We need an adapter between a small servo motor and a flat strain-wave reducer in a robot's elbow. Take the reducer's input face as zero, with the motor on the plus side.

The reducer's flange is 79 mm across and 8 thick, with eight M4 clearance holes on a 71 circle at 15°, 75° and every 90° from each. Screws pass through them into the housing. Its wave generator turns within 51 mm and must bear on the motor shaft's shoulder, which stands 10 mm ahead of the motor's face.

The motor is 60 square, with a pilot 50 across and 3 high, and four M4 clearance holes on a 70 circle at 45°. It weighs 0.75 kg and gives 0.9 N m at most. The room round the adapter is 118 across. Quantity: 1,500 a year.

The shaft's shoulder sets the thickness: 10 mm between the two faces lets the wave generator seat at zero.

A lip 2 mm high, bored to 79, centres the adapter on the reducer's rim. It makes the outside 83, well within the room. A bore of 52 clears the generator, and a 50 mm seat, 4 deep, takes the 3 mm pilot. The steps only get smaller toward the motor, so both seats can be bored from one side in one chucking, which keeps motor and reducer in line.

With 0.9 N m and 0.75 kg to carry, 6061-T6 is ample and turns quickly from a sawn slug. The motor's four M4 threads go right through, between the reducer's screws. Those screws' heads are sunk 4.5 mm, below the motor's face, because its edge passes them by less than 1 mm.

CAD program (build123d, mm):

```python
"""Motor flange."""

import math
from dataclasses import dataclass
from build123d import *

X, Y, Z = Vector(1, 0, 0), Vector(0, 1, 0), Vector(0, 0, 1)
PITCH = {3: 0.5, 4: 0.7, 5: 0.8, 6: 1, 8: 1.25, 10: 1.5, 12: 1.75, 14: 2, 16: 2, 20: 1.5, 40: 1.5}  # ISO 261; M20 and M40 as for glands, EN 60423
CLEARANCE = {3: 3.4, 4: 4.5, 5: 5.5, 6: 6.6, 8: 9, 10: 11, 12: 13.5, 14: 15.5, 16: 18}  # ISO 273, medium; but M16, there 17.5, is 0.5 wider here
COUNTERBORE = {3: 6.5, 4: 8, 5: 10, 6: 11}  # DIN 974-1
LEAD_IN = 0.5


@dataclass
class Holes:
    """Like holes: their mouths, the way out of the metal, size and depth. kind: drilled, reamed or tapped; sunk: depth of a counterbore; run: the drill's depth, where it goes on past a thread or a reamed seat."""
    at: list
    out: Vector
    d: float
    depth: float
    kind: str = "drilled"
    through: bool = True
    sunk: float = 0
    sunk_d: float = 0
    run: float = 0


def facing(out, x=0, y=0, z=0):
    """The plane through a point that looks along an axis."""
    return Plane((x, y, z), x_dir=Y if abs(Vector(out).X) > 1e-6 else X, z_dir=out)


def even(count, first=0):
    return [first + k * 360 / count for k in range(count)]


def polar(radius, angle):
    return radius * math.cos(math.radians(angle)), radius * math.sin(math.radians(angle))


def circle_of(diameter, angles):
    return [polar(diameter / 2, angle) for angle in angles]


def drilled(face, spots, d, depth, kind="drilled", through=True):
    return Holes([face.from_local_coords(spot) for spot in spots], face.z_dir, d, depth, kind, through)


def tapped(face, spots, size, depth, through=False):
    return drilled(face, spots, size, depth, "tapped", through)


def cleared(face, spots, size, depth, sunk=0):
    """Clearance holes for screws of that size."""
    holes = drilled(face, spots, CLEARANCE[size], depth)
    holes.sunk, holes.sunk_d = sunk, COUNTERBORE[size] if sunk else 0
    return holes


@dataclass(frozen=True)
class Motor:
    """AC servo motor: the flange's face at z = 0, the shaft toward -z; frame, brake and encoder end at their figures."""
    side: int
    brake_side: int
    pilot: int
    bolt_circle: int
    bolt: int
    flange: int
    frame: int
    brake: int
    encoder: int
    encoder_d: int
    shaft_d: int
    shoulder: int
    shaft_end: float
    end_screw: int
    key: tuple  # DIN 6885: width, length, depth in the shaft, depth in the hub
    bearing: tuple  # bore, outside, width
    plugs: tuple  # power, encoder

    @property
    def bolts(self):
        return circle_of(self.bolt_circle, even(4, 45))

    @property
    def key_at(self):
        return -(self.shoulder + self.shaft_end) / 2


WRIST_MOTOR = Motor(side=60, brake_side=58, pilot=50, bolt_circle=70, bolt=4, flange=6, frame=42, brake=60, encoder=82, encoder_d=40,
                    shaft_d=8, shoulder=10, shaft_end=22.5, end_screw=3, key=(2, 6, 1.2, 1), bearing=(12, 28, 8), plugs=("Micro-Fit 2x3", "Micro-Fit 2x4"))
MOTOR_PILOT_H = 3


@dataclass(frozen=True)
class Wave:
    """Flat strain-wave unit with a crossed-roller output bearing: heights from its input face."""
    flange_d: int
    flange: int
    body_d: int
    bolt_circle: int
    bolt_angles: tuple
    spline_d: int
    output_d: int
    output_circle: int
    output_angles: tuple
    output_bolt: int
    ports: tuple  # angles of the grease holes in its case: inlet, vent

    @property
    def port_at(self):
        return self.flange + 4.5

    @property
    def output_pins(self):
        return circle_of(self.output_circle, even(2))

    @property
    def bolts(self):
        return circle_of(self.bolt_circle, self.bolt_angles)

    @property
    def output_bolts(self):
        return circle_of(self.output_circle, self.output_angles)


WAVE_20 = Wave(flange_d=79, flange=8, body_d=63, bolt_circle=71, bolt_angles=(*even(4, 15), *even(4, 75)), spline_d=51,
               output_d=38, output_circle=27, output_angles=tuple(even(6, 30)), output_bolt=4, ports=(135, 315))  # J4 and J5, 24 N m rated and 51 at a start
WAVE_BOLT = 4
WAVE_PILOT_H = 2
J4_FLANGE_T = 10
J4_FLANGE_HOLES = cleared(facing(Z, z=J4_FLANGE_T), WAVE_20.bolts, WAVE_BOLT, J4_FLANGE_T, sunk=4.5)
J4_FLANGE_THREADS = tapped(facing(Z, z=J4_FLANGE_T), WRIST_MOTOR.bolts, WRIST_MOTOR.bolt, J4_FLANGE_T, through=True)


def outline(corners):
    """A sketch through corners (u, v) or (u, v, radius)."""
    with BuildSketch() as sketch:
        Polygon(*[corner[:2] for corner in corners], align=None)
        for u, v, radius in (corner for corner in corners if corner[2:] and corner[2]):
            fillet(sketch.vertices().sort_by_distance((u, v, 0))[0], radius)
    return sketch.sketch


def spin(profile, axis=Plane.XY, mode=Mode.ADD):
    """Revolves corners (radius, height) about a plane's normal."""
    return revolve(axis.location * (Plane.XZ * outline(profile)), Axis(axis.origin, axis.z_dir), mode=mode)


def stepped(outside, inside=(), edge=LEAD_IN, drilled_d=0):
    """A turned profile from rows (diameter, from, to), both lists rising, with its outer corners chamfered, but for those of a drilled hole."""
    ends = [(0, outside[-1][2]), (0, outside[0][1])]
    corners = [(d / 2, h) for d, *span in outside for h in span] + ([(d / 2, h) for d, *span in inside for h in span][::-1] or ends)
    profile = []
    for before, here, after in zip(corners[-1:] + corners, corners, corners[1:] + corners[:1]):
        back, on = Vector(before) - Vector(here), Vector(after) - Vector(here)
        size = min(edge, round(0.4 * min(back.length, on.length), 1))
        if 2 * here[0] > drilled_d and on.cross(back).Z > 0 and size:
            profile += [tuple(Vector(here) + way.normalized() * size)[:2] for way in (back, on)]
        else:
            profile.append(here)
    return profile


def pilot_of(holes):
    """Diameter and full depth of the drill that makes or opens these holes."""
    if holes.kind == "tapped":
        return round(holes.d - PITCH[holes.d] + 0.01, 1), holes.run or holes.depth + (0 if holes.through else 3 * PITCH[holes.d])
    if holes.kind == "reamed":
        return holes.d - 0.2, holes.run or holes.depth + (0 if holes.through else 1)
    return holes.d, holes.depth


def cut_holes(*patterns):
    for holes in patterns:
        drill, deep = pilot_of(holes)
        mouth = [(holes.sunk_d / 2, 0), (holes.sunk_d / 2, -holes.sunk)] if holes.sunk else []
        below = [(drill / 2, -holes.depth), (drill / 2, -deep)] if deep > holes.depth else []
        point = 0 if holes.through else drill / 2 * math.tan(math.radians(20))
        with BuildPart() as cutter:
            spin([(0, 0), *mouth, (holes.d / 2, -holes.sunk), (holes.d / 2, -holes.depth), *below, (0, -deep - point)])
        add([cutter.part.moved(Plane(at, z_dir=holes.out).location) for at in holes.at], mode=Mode.SUBTRACT)


J4_FLANGE = stepped([(WAVE_20.flange_d + 4, -WAVE_PILOT_H, J4_FLANGE_T)],
                    [(WAVE_20.flange_d, -WAVE_PILOT_H, 0), (WAVE_20.spline_d + 1, 0, J4_FLANGE_T - MOTOR_PILOT_H - 1), (WRIST_MOTOR.pilot, J4_FLANGE_T - MOTOR_PILOT_H - 1, J4_FLANGE_T)])

with BuildPart() as flange:
    spin(J4_FLANGE)
    cut_holes(J4_FLANGE_HOLES, J4_FLANGE_THREADS)

result = flange.part
```
